- Seals a long side cover on a robot's upper arm against coolant. Each arm has two such covers, one a side: 800 a year.
- Datum: elbow axis, as (across, up) in mm. Everything is symmetric about the vertical.
- Outline of arm and cover: radius 85 above the axis, then through (±81, -28), (±73, -58), (±64.5, -95), (±60.5, -130), (±60, -195), (±55, -220), (±42, -238), (±22, -249), (0, -253).
- The arm's rim is 5.5 wide; the room inside holds a belt and cables and must stay open.
- M4 screws at (0, 79.5), (±79.5, 0), (±56, -109), (±49.5, -218). Arm and cover both have ears for them, reaching inward.
- The cover is a stiff casting. The finished gap is 1 mm.

The cover is stiff, so solid nitrile sheet works and stands up to coolant. At 1.2 mm thick it is squeezed by a sixth in the 1 mm gap. The shape is irregular but flat, which suits a steel-rule die.

The band follows the outline and is 5.5 mm wide, as the arm's rim is. The 4.5 mm screw holes would break through the inner edge of such a band, so it widens into an ear at each of the seven screws. The ears leave 3.5 mm of rubber round the inner side of each hole and lie on the metal ears of arm and cover.

As the outline and the screws are symmetric, one die and one part serve both sides of the arm.

The model, in build123d:

```python
"""Upper arm gasket."""

import math
from itertools import accumulate
from typing import NamedTuple
from build123d import *

def rim(outline, y, inset=0, stretch=(0, 0)):
    """A closed curve in the plane y through the clockwise points (x, z, share), moved in by inset; stretch moves each by its share."""
    points = []
    for before, (x, z, share), after in zip(outline[-1:] + outline[:-1], outline, outline[1:] + outline[:1]):
        u, v = Vector(x - before[0], z - before[1]), Vector(after[0] - x, after[1] - z)
        way = (u / u.length ** 2 + v / v.length ** 2).normalized()
        points.append(Vector(x + inset * way.Y + stretch[0] * share, y, z - inset * way.X + stretch[1] * share))
    run = [0, *accumulate(math.dist(p[:2], q[:2]) for p, q in zip(outline, outline[1:] + outline[:1]))]
    return Wire([Edge.make_spline(points, periodic=True, parameters=run)])


def symmetric(half):
    """A clockwise outline from its right half, top to bottom."""
    return half + [(-x, z, share) for x, z, share in half[-2:0:-1]]


def polar(radius, angle):
    return radius * math.cos(math.radians(angle)), radius * math.sin(math.radians(angle))


FAR = Plane((0, 0, 0), x_dir=(-1, 0, 0), z_dir=(0, 1, 0))
TOP = Plane.XY
UP = (Align.CENTER, Align.CENTER, Align.MIN)
CLEAR = {3: 3.4, 4: 4.5, 5: 5.5, 6: 6.6, 8: 9, 10: 11}  # ISO 273 medium
DRILL_POINT = math.tan(math.radians(20))  # of a 140 degree drill


def stand(side, points, height):
    return [side.location * Pos(u, v, height) for u, v in points]


class Holes(NamedTuple):
    """Holes that are "drilled" or "reamed" (through, or blind with the drill's point), or "spot" faces."""
    note: str
    side: Plane
    points: list
    d: float
    top: float
    floor: float
    kind: str = "drilled"
    blind: bool = False

    def waste(self):
        with Locations(*stand(self.side, self.points, self.floor - (not self.blind and self.kind != "spot"))):
            Cylinder(self.d / 2, self.top - self.floor + 1.2, align=UP)
            if self.blind:
                Cone(self.d / 2, 0, self.d / 2 * DRILL_POINT, align=UP, rotation=(180, 0, 0))


def machine(features):
    """Cuts the features from the part that is being built."""
    with BuildPart() as chips:
        for feature in features:
            feature.waste()
    add(chips.part, mode=Mode.SUBTRACT)


def spots(screws):
    return [screw[:2] for screw in screws]


GASKET_SHEET = 1.2
ARM_WALL = 5.5
CHEEK = symmetric([*((*polar(85, a), 0) for a in (90, 67.5, 45, 22.5, 0)), (81, -28, 0), (73, -58, 0), (64.5, -95, 0), (60.5, -130, 0), (59.5, -162, 0.15),
                   (60, -195, 0.55), (55, -220, 0.85), (42, -238, 1), (22, -249, 1), (0, -253, 1)])  # about the elbow axis
ARM_COVER_SCREWS = [(0, 79.5, 90), (79.5, 0, 0), (-79.5, 0, 180), (56, -109, -8), (-56, -109, 188), (49.5, -218, -22), (-49.5, -218, 202)]


def clear(note, points, screw, thick):
    return Holes(note, TOP, points, CLEAR[screw], thick, 0)


def gasket(outer, inner, screws, screw):
    """A flat band between two closed curves, with an ear about each screw."""
    with BuildSketch() as opening:
        add(Face(inner))
        with Locations(*(Location((u + polar(8, way)[0], v + polar(8, way)[1]), way) for u, v, way in screws)):
            SlotOverall(CLEAR[screw] + 23, CLEAR[screw] + 7, mode=Mode.SUBTRACT)
    with BuildPart() as part:
        extrude(Face(outer), amount=GASKET_SHEET, dir=(0, 0, 1))
        extrude(opening.sketch, amount=GASKET_SHEET, dir=(0, 0, 1), mode=Mode.SUBTRACT)
        machine([clear("screws", spots(screws), screw, GASKET_SHEET)])
    return part.part


result = gasket(*(FAR.to_local_coords(rim(CHEEK, 0, inset)) for inset in (0, ARM_WALL)), ARM_COVER_SCREWS, 4)
```
